Middle section of a waterproof servo, 12 x 23 mm, 30,000 a year. It shows red with bright lines. All in mm from the middle of the servo's base, z up:

- Covers meet it at z 6.6 and 19.2. Their eight-sided sockets are 10.7 x 21.7, 1.4 deep, each with a 0.45 O-ring. M1.2 screws pass at x ±4.85, y ±10.35.
- Motor, from below, y -5.5: 10 across to z 14.6, 7 to 15.8, then a 3 mm nose. It sheds 2 W.
- Gears rest at z 16.85 (y -0.3, 9 across, on a 1.2 pin ending at z 15.25), z 17.75 (y -5.85, 9.08 across) and z 20.6 (y 5.7).
- Also at y 5.7: a 7 x 2.5 bearing from z 13.5, a potentiometer 8 square below z 13.3, and a 1.5 stop peg at radius 2.9, down to z 19.1, pushing 238 N at ±105 degrees from the +y direction.
- Circuit board 9.8 x 10.2, from y 0.2 to 10.4, top at z 6.4.

Everything here hangs on one deck that is worked from both sides, so the part is milled from 6061-T6 bar. Aluminium also takes the motor's heat, through a 10.04 mm bore into which the can is bonded.

- A spigot 1.3 mm high at each end centres the covers and carries their rings. Beside the motor bore the lower one's wall is down to 0.30 mm, the thinnest spot.
- The deck has three levels, each with a thrust pad 0.1 mm high, so the gears rub on small faces only.
- The pin's hole is blind and ends 0.55 mm above the motor bore.
- The stop groove is 1.6 mm wide. The peg bears on its end over about 1.25 mm of height: 238 / (1.5 x 1.25) = 127 MPa. Only 0.54 mm of wall stands behind that end, so the stop has to be tested.
- From below follow the board's ledge, a square pocket that keeps the potentiometer from turning, and the bearing's seat.

After red anodising, five bands are skimmed 0.05 mm deep to bare metal. They are the bright lines. The seats of the motor, the bearing and the pin are bare metal too, plugged for the bath or finished after it: a layer 0.01 mm thick, half of it growth, takes about 0.01 mm off a hole's diameter, and the pin has only 0.006 mm of play.

The model, in build123d:

```python
"""Middle case."""

from math import degrees, pi, tan
from typing import NamedTuple
from build123d import *

LENGTH, WIDTH, HEIGHT = 23, 12, 27.1
CORNER_R = 1
LOWER_JOINT, UPPER_JOINT = 6.6, 19.2
EDGE_BREAK = 0.1
BANDS, BAND_W, BAND_PITCH, BAND_DEPTH, BANDS_MID = 5, 1.05, 2.15, 0.05, 13  # all but flush: skimmed through the finished anodising
OUTPUT_Y = 5.7
IDLER_Y, SECOND_Y, MOTOR_Y = -0.3, -5.85, -5.5
TRAVEL = 105  # to each side of neutral
LEAD_IN = 0.1
CORNER_CUT, ROOM_R = 3.3, 1.6
SPIGOT = 0.68
WALL = 1
SPIGOT_H = 1.3
SCREW_EDGE = 1.15
SCREW_HOLE_D = 1.3
SCREWS = [(i * (WIDTH / 2 - SCREW_EDGE), j * (LENGTH / 2 - SCREW_EDGE)) for j in (-1, 1) for i in (-1, 1)]
BOARD_T, BOARD_Z, BOARD_START, BOARD_PLAY = 0.8, 5.6, 0.2, 0.1
BOARD_TOP = BOARD_Z + BOARD_T
PARTS_ROOM, PARTS_ROOM_Y = (9, 8.4), 4.8  # for the parts on top of the board
MOTOR_BORE = 10.04
MOTOR_L = 15
MOTOR_REAR = 0.8
MOTOR_HOLE_D = 3.01
MOTOR_HUB_D, MOTOR_HUB_H, MOTOR_HUB_PLAY = 7, 1.2, 0.1
MOTOR_FRONT = MOTOR_REAR + MOTOR_L
MOTOR_SHOULDER, MOTOR_RECESS_D, MOTOR_RECESS_TOP = MOTOR_FRONT - MOTOR_HUB_H, MOTOR_HUB_D + 2 * MOTOR_HUB_PLAY, MOTOR_FRONT + MOTOR_HUB_PLAY
FIRST_FACE = 0.7
SECOND_FACE = 1
THIRD_FACE = 1.45
WHEEL_GAP = 0.2
END_PLAY = 0.1
DECK, THRUST_PAD_H = 16.75, 0.1
FIRST_PAD_D, SECOND_PAD_D, OUTPUT_PAD_D = 2.2, 4.8, 4
FIRST_Z = DECK + THRUST_PAD_H
SECOND_Z = FIRST_Z + FIRST_FACE + WHEEL_GAP
THIRD_Z = SECOND_Z + SECOND_FACE + WHEEL_GAP
OUTPUT_Z = THIRD_Z + THIRD_FACE + WHEEL_GAP
GEAR_ROOM_W = 9.32
PIN_D = 1.2
PIN_Z = 15.25
PIN_SLIP = 0.006
PIN_HOLE_END = PIN_Z - END_PLAY


class Bearing(NamedTuple):
    bore: float
    outside: float
    width: float
    inner_ring: float


LOWER_BEARING, LOWER_BEARING_Z = Bearing(2.5, 7, 2.5, 3.85), 13.5
LOWER_SEAT = LOWER_BEARING_Z + LOWER_BEARING.width
LOWER_SHOULDER_D = 6
SHOULDER_RELIEF = 0.1
LOWER_SEAT_LEAD_IN = 0.3
BEARING_FIT = 0.002
LOWER_SEAT_D = LOWER_BEARING.outside - BEARING_FIT
PEG_D = 1.5
PEG_L = 4
PEG_DEPTH = 2.5
PEG_RADIUS = 2.9
PEG_PLAY = 0.05
STOP_GROOVE_W, STOP_GROOVE_FLOOR = PEG_D + 2 * PEG_PLAY, OUTPUT_Z + PEG_DEPTH - PEG_L - END_PLAY
STOP_GROOVE_ANGLE = TRAVEL - degrees(PEG_PLAY / PEG_RADIUS)
POT_SIDE = 8
POT_R = 2.1
POT_H = 2.8
POT_TOP = 13.3
POT_PLAY = 0.05
SHAFT_HOLE_D = 2.9
STANDING = (Align.CENTER, Align.CENTER, Align.MIN)
UP = [0, 0, 1]


def level(z):
    return Plane.XY.offset(z)


def edges_at(shape, z):
    return shape.edges().filter_by(lambda e: abs(e.bounding_box().min.Z - z) < 1e-4 and abs(e.bounding_box().max.Z - z) < 1e-4)


def case_outline(z, inset=0):
    with BuildSketch(level(z)) as outline:
        RectangleRounded(WIDTH - 2 * inset, LENGTH - 2 * inset, CORNER_R - inset)
    return outline.sketch


def room_corners(inset, start=None):
    """Corners of the sealed room's octagon, counter-clockwise; start cuts it off square at that Y."""
    x, y, cut = WIDTH / 2 - inset, LENGTH / 2 - inset, CORNER_CUT - inset * (1 - tan(pi / 8))
    near = [(-x, cut - y), (cut - x, -y), (x - cut, -y), (x, cut - y)] if start is None else [(-x, start), (x, start)]
    return near + [(x, y - cut), (x - cut, y), (cut - x, y), (-x, y - cut)]


def room_radius(inset):
    return ROOM_R + WALL - inset


def room_outline(z, inset, start=None):
    with BuildSketch(level(z)) as outline:
        Polygon(*room_corners(inset, start), align=None)
        fillet(outline.vertices(), room_radius(inset))
    return outline.sketch


def slot_outline(z, start, end, width):
    """A slot along the centre plane, between two values of Y."""
    with BuildSketch(level(z)) as outline:
        with Locations((0, (start + end) / 2)):
            SlotCenterToCenter(end - start, width, rotation=90)
    return outline.sketch


def lead_in(diameter, length, slope=1):
    """The mouth of a bore that is entered from below, at Z 0."""
    return Solid.make_cone(diameter / 2 + length * slope, diameter / 2, length)


bottom, top, second_deck = LOWER_JOINT - SPIGOT_H, UPPER_JOINT + SPIGOT_H, SECOND_Z - THRUST_PAD_H
with BuildPart() as case:
    extrude(case_outline(LOWER_JOINT), UPPER_JOINT - LOWER_JOINT)
    # Five skimmed bands, running round the corners
    for k in range(BANDS):
        z = BANDS_MID + (k - (BANDS - 1) / 2) * BAND_PITCH - BAND_W / 2
        extrude(case_outline(z) - case_outline(z, BAND_DEPTH), BAND_W, dir=UP, mode=Mode.SUBTRACT)
    # A spigot at each end locates the cover and carries its ring
    extrude(room_outline(bottom, SPIGOT), top - bottom)
    chamfer(edges_at(case, bottom) + edges_at(case, top), EDGE_BREAK)
    # Gear deck in three levels, with a thrust pad on each: output gear, second gear, first gear
    with Locations((0, OUTPUT_Y, top)):
        Cylinder(OUTPUT_PAD_D / 2, OUTPUT_Z - top, align=STANDING)
    extrude(slot_outline(second_deck, SECOND_Y, IDLER_Y, GEAR_ROOM_W), HEIGHT, mode=Mode.SUBTRACT)
    with Locations((0, SECOND_Y, second_deck)):
        Cylinder(SECOND_PAD_D / 2, THRUST_PAD_H, align=STANDING)
    with Locations((0, IDLER_Y, DECK)):
        Cylinder(GEAR_ROOM_W / 2, SECOND_Z - DECK, align=STANDING, mode=Mode.SUBTRACT)
    extrude(slot_outline(DECK, IDLER_Y, OUTPUT_Y, SHAFT_HOLE_D), HEIGHT, mode=Mode.SUBTRACT)
    with Locations((0, IDLER_Y, DECK)):
        Cylinder(FIRST_PAD_D / 2, THRUST_PAD_H, align=STANDING)
    with Locations((0, IDLER_Y, FIRST_Z)):
        CounterSinkHole((PIN_D + PIN_SLIP) / 2, (PIN_D + PIN_SLIP) / 2 + LEAD_IN, FIRST_Z - PIN_HOLE_END, 90)
    # Groove for the stop peg
    with BuildSketch(level(STOP_GROOVE_FLOOR)):
        SlotArc(Edge.make_circle(PEG_RADIUS, Plane((0, OUTPUT_Y)), 90 - STOP_GROOVE_ANGLE, 90 + STOP_GROOVE_ANGLE), STOP_GROOVE_W)
    extrude(amount=PEG_L, dir=UP, mode=Mode.SUBTRACT)
    # Motor bore, which ends below the idler pin's hole; the recess for the motor's hub, and the pilot for its nose
    with Locations((0, MOTOR_Y, bottom)):
        for diameter, end in ((MOTOR_BORE, MOTOR_SHOULDER), (MOTOR_RECESS_D, MOTOR_RECESS_TOP)):
            Cylinder(diameter / 2, end - bottom, align=STANDING, mode=Mode.SUBTRACT)
        Hole(MOTOR_HOLE_D / 2)
    # From below: the board's seat, room for its parts, the square pocket that keys the potentiometer, and the lower bearing's seat
    extrude(room_outline(bottom, WALL, start=BOARD_START - BOARD_PLAY), BOARD_TOP - bottom, mode=Mode.SUBTRACT)
    with BuildSketch(level(BOARD_TOP)):
        with Locations((0, PARTS_ROOM_Y)):
            RectangleRounded(*PARTS_ROOM, ROOM_R)
    extrude(amount=POT_TOP - POT_H - BOARD_TOP, mode=Mode.SUBTRACT)
    with BuildSketch(level(POT_TOP)):
        with Locations((0, OUTPUT_Y)):
            RectangleRounded(POT_SIDE + 2 * POT_PLAY, POT_SIDE + 2 * POT_PLAY, POT_R + POT_PLAY)
    extrude(amount=BOARD_TOP - POT_TOP, mode=Mode.SUBTRACT)
    with Locations((0, OUTPUT_Y, POT_TOP)):
        for diameter, end in ((LOWER_SEAT_D, LOWER_SEAT), (LOWER_SHOULDER_D, LOWER_SEAT + SHOULDER_RELIEF), (SHAFT_HOLE_D, DECK)):
            Cylinder(diameter / 2, end - POT_TOP, align=STANDING, mode=Mode.SUBTRACT)
        add(lead_in(LOWER_SEAT_D, LOWER_SEAT_LEAD_IN), mode=Mode.SUBTRACT)
    with Locations(*SCREWS):
        Hole(SCREW_HOLE_D / 2, HEIGHT)

result = case.part
```
